- Passes the load of a welding table's box into a removable leg.
- Datum: the leg's axis, and the lower edge of the walls.
- Two 12 mm walls meet at a right angle, their inner faces 82 mm from the axis. A weld seam runs up their corner.
- Hole axes in the walls lie 50 mm above the datum edge; 44 mm washers must fit there.
- The leg ends in a flat plate, 140 mm square with 10 mm corners, centred on the axis. Four M16 screws on a 106 mm square reach 17 mm beyond it.
- All four leg faces of a table must lie in one plane after welding.
- Load: 12 kN upward from the leg, with 358 Nm from a side push.
- Indoor, washed down.
- 1,600 a year.

The leg stands 82 mm from both walls, so the weld forces balance it only if they centre 164 mm along each wall. A plain pad would end about there. Tapered wings take the plate out to 235 mm and put weld on both sides of that point.

At 20 mm thick, with its top 23 mm under the hole axes, it clears the washers and leaves 7 mm of wall below for a 6 mm fillet. The inner corner is cut back 10 mm for the seam.

Laser-cut S355 does for the outline. The leg's seat is milled 4 mm deep once the box is welded, which brings all four into one plane. A 10 mm rim stays along the walls for the fillet, 2 mm clear of the leg's plate. The remaining 16 mm gives the M16 threads one diameter of length, and the screws fill it.

The part in OpenSCAD (millimetres):

```openscad
// Corner plate. Tapped pad about the leg's axis, with a wing along each wall and the leg's seat underneath.
// Z = 0 is the plate's underside, 7 mm above the lower edge of the walls.

$fn = 96;
eps = 0.01;

PLATE = 12;  // thickness of the walls
LEG_INSET = 94;
PAD_T = 20;  // corner plate
PAD_SIDE = 168;
PAD_WING = 235;
WING_ROOT = 62;
WING_TIP = 15;
PAD_SNIPE = 10;  // clears the corner seam
SEAT_DEPTH = 4;  // the leg's milled seat leaves a rim of 10 for the fillet along the walls
SEAT_PLAY = 2;
HEAD = 140;
HEAD_R = 10;
SCREW_D = 16;
SCREW_SQUARE = 106;
SEAT_EDGE = -HEAD / 2 - SEAT_PLAY;
SEAT_SIDE = PAD_WING + HEAD_R;
SEAT_R = HEAD_R + SEAT_PLAY;

half = [[PAD_SNIPE, 0], [PAD_WING, 0], [PAD_WING, WING_TIP], [PAD_SIDE, WING_ROOT]];

module pad_profile() {
    // rounded outer corner between the wings
    corner = [for (a = [0 : 3.75 : 90])
        [PAD_SIDE - HEAD_R + HEAD_R * cos(a), PAD_SIDE - HEAD_R + HEAD_R * sin(a)]];
    other_half = [for (i = [len(half) - 1 : -1 : 0]) [half[i][1], half[i][0]]];

    // fillets at the wing roots
    offset(r = -HEAD_R) offset(delta = HEAD_R)
        polygon(concat(half, corner, other_half));
}

module seat() {
    linear_extrude(SEAT_DEPTH + eps)
        translate([SEAT_R, SEAT_R])
            offset(r = SEAT_R)
                square(SEAT_SIDE - 2 * SEAT_R);
}

difference() {
    translate([PLATE - LEG_INSET, PLATE - LEG_INSET, 0])
        linear_extrude(PAD_T)
            pad_profile();

    translate([SEAT_EDGE, SEAT_EDGE, -eps])
        seat();

    for (y = [-1, 1], x = [-1, 1])
        translate([x * SCREW_SQUARE / 2, y * SCREW_SQUARE / 2, -eps])
            cylinder(d = SCREW_D, h = PAD_T + 2 * eps);
}
```
